The knee of a leg support is a steel bar turning between two steel cheeks. This part is its axle, and also carries the hub of a hand dial.

From the bar's mid-plane, outer side positive:

- Bar: a PTFE-lined bush, 10 mm bore, 6 mm long, with a 0.5 mm thrust washer on each side.
- Outer cheek: 3.6 to 6.6 mm, 10 mm bore. The part is fixed here.
- Inner cheek: −6.6 to −3.6 mm, 8 mm bore.
- Dial hub: −12.5 to −6.6 mm, 8.1 mm bore. A cap on its end is drawn up by an M4 screw, which must clamp hub and inner cheek while the bar stays free.
- A cover leaves a recess 16 mm in diameter and 1.8 mm deep outside the outer cheek.

Radial load from the bar: 4.4 kN at rest. The bar swings through 130 degrees at walking pace. The bush must not bind before the washers close, at 0.31 degrees of tilt. 600 a year.

One shaft has to be a fixed axle, a running surface and a clamp's stop. It is turned from 42CrMo4 in steps that shrink toward the dial, so everything is fitted from one end, then hardened and ground.

The journal is 9.95 mm in diameter. Its 0.05 mm of play over the 6 mm bush allows 0.48 degrees of tilt, so the washers close first. The bush carries 4400 / (10 x 6) = 73 MPa.

The journal is 7.2 mm long, exactly the gap between the cheeks. It ends in a shoulder where the shaft drops to 7.97 mm. The cap's screw pulls hub and inner cheek onto that shoulder, not onto the bar. The thin end stops 0.3 mm short of the hub's end, so the cap presses on the hub and never on the shaft.

At the other end a 10.03 mm land is pressed into the outer cheek. A head 15 mm in diameter and 1.5 mm thick stops it there, within the cover's recess.

Grinding leaves a radius in a plain corner. One of 0.3 mm would hold the inner cheek 0.2 mm off the 7.97 mm step's shoulder, and the outer cheek 0.3 mm off the head; the bar's whole end play is only 7.2 - 6 - 2 x 0.5 = 0.2 mm. So a relief 1 mm wide and 0.2 mm deep is turned in the shaft at both corners, one in the 10.03 mm land and one in the thin end. Less the relief and a 0.3 mm lead-in, the outer cheek bears on 1.7 mm of the land, at 2200 / (10 x 1.7) = 129 MPa; the inner cheek bears on 2 mm, at 2200 / (8 x 2) = 138 MPa. Both are light for steel.

The model, in CadQuery:

```python
"""Knee pivot. It stands on its head: z = 0 is the thin end's face, the bar's mid-plane is at z = -12.2, and the outer side is toward -z."""

import math
import cadquery as cq

PITCH = {3: 0.5, 4: 0.7, 8: 1.25}
RUN, TIGHT, LEAD_IN = 0.03, 0.03, 0.3  # off the thin end, so that it slides in; on the pressed land; chamfers
BAR_T = 6
CHEEK_T = 3
WASHER_T = 0.5
END_PLAY = 0.2
BUSH_PLAY = 0.05  # the thrust washers take the twist before the bush can bind
CHEEK_X = (BAR_T + END_PLAY) / 2 + WASHER_T
CHEEK_FACE = CHEEK_X + CHEEK_T
KNEE_PIVOT_D = 10
KNEE_HEAD_D = 15
KNEE_HEAD_T = 1.5
SPIGOT_D = 8
HUB_DRAW = 0.3
RELIEF_W, RELIEF_DEPTH, RELIEF_R = 1, 0.2, 0.1  # they keep the ground corners clear of the cheeks' sharp bores; the radius is at their floor
DIAL_T = 9
DIAL_BACK = -CHEEK_FACE - 0.2
CAP_RECESS = 3.4
KNEE_CAP_X = DIAL_BACK - DIAL_T + CAP_RECESS - 0.1


def drill_depth(size, depth):
    """Depth of the tap drill's full diameter under a blind thread."""
    return depth + 1.6 * PITCH[size]


def tapped(size, depth):
    """The room of a blind tapped hole, down from z = 0, with the point of a 140 degree drill."""
    core, bottom = (size - PITCH[size]) / 2, drill_depth(size, depth)
    return (
        cq.Workplane("XZ")
        .polyline([(0, 0), (0, -bottom - core * math.tan(math.radians(20))), (core, -bottom), (core, -depth), (size / 2, -depth), (size / 2, 0)])
        .close()
        .revolve(360, (0, 0, 0), (0, 1, 0))
    )


def shaft(steps, thread=None):
    """A turned piece from its top end down: steps (diameter, length), chamfered ends, and a blind thread (size, depth) in the top."""
    points = shaft_profile(steps)
    piece = (
        cq.Workplane("XZ")
        .polyline([(0, 0), *points, (0, points[-1][1])])
        .close()
        .revolve(360, (0, 0, 0), (0, 1, 0))
    )
    return piece.cut(tapped(*thread)) if thread else piece


def shaft_profile(steps):
    """Points (radius, z) of steps that grow downward, each with a lead-in."""
    points, z, before = [], 0, 0
    for diameter, length in steps:
        lead = min(LEAD_IN, diameter / 2 - before)
        points += [(diameter / 2 - lead, z)] * (lead == LEAD_IN) + [(diameter / 2, z - LEAD_IN), (diameter / 2, z - length)]
        z, before = z - length, diameter / 2
    return points[:-1] + [(before, z + LEAD_IN), (before - LEAD_IN, z)]


SPIGOT_END = KNEE_CAP_X + HUB_DRAW
KNEE_PIVOT = dict(steps=[(SPIGOT_D - RUN, -CHEEK_X - SPIGOT_END), (KNEE_PIVOT_D - BUSH_PLAY, 2 * CHEEK_X), (KNEE_PIVOT_D + TIGHT, CHEEK_T), (KNEE_HEAD_D, KNEE_HEAD_T)], thread=(4, 7.5))

pivot = shaft(**KNEE_PIVOT)

# grinding reliefs, at the inner cheek's shoulder and under the head
for diameter, z in ((SPIGOT_D - RUN, SPIGOT_END + CHEEK_X), (KNEE_PIVOT_D + TIGHT, SPIGOT_END - CHEEK_FACE)):
    relief = (
        cq.Workplane("XY", origin=(0, 0, z))
        .circle(diameter / 2 + RELIEF_DEPTH)
        .circle(diameter / 2 - RELIEF_DEPTH)
        .extrude(RELIEF_W)
        .edges(cq.selectors.RadiusNthSelector(0))
        .fillet(RELIEF_R)
    )
    pivot = pivot.cut(relief)

result = pivot
```
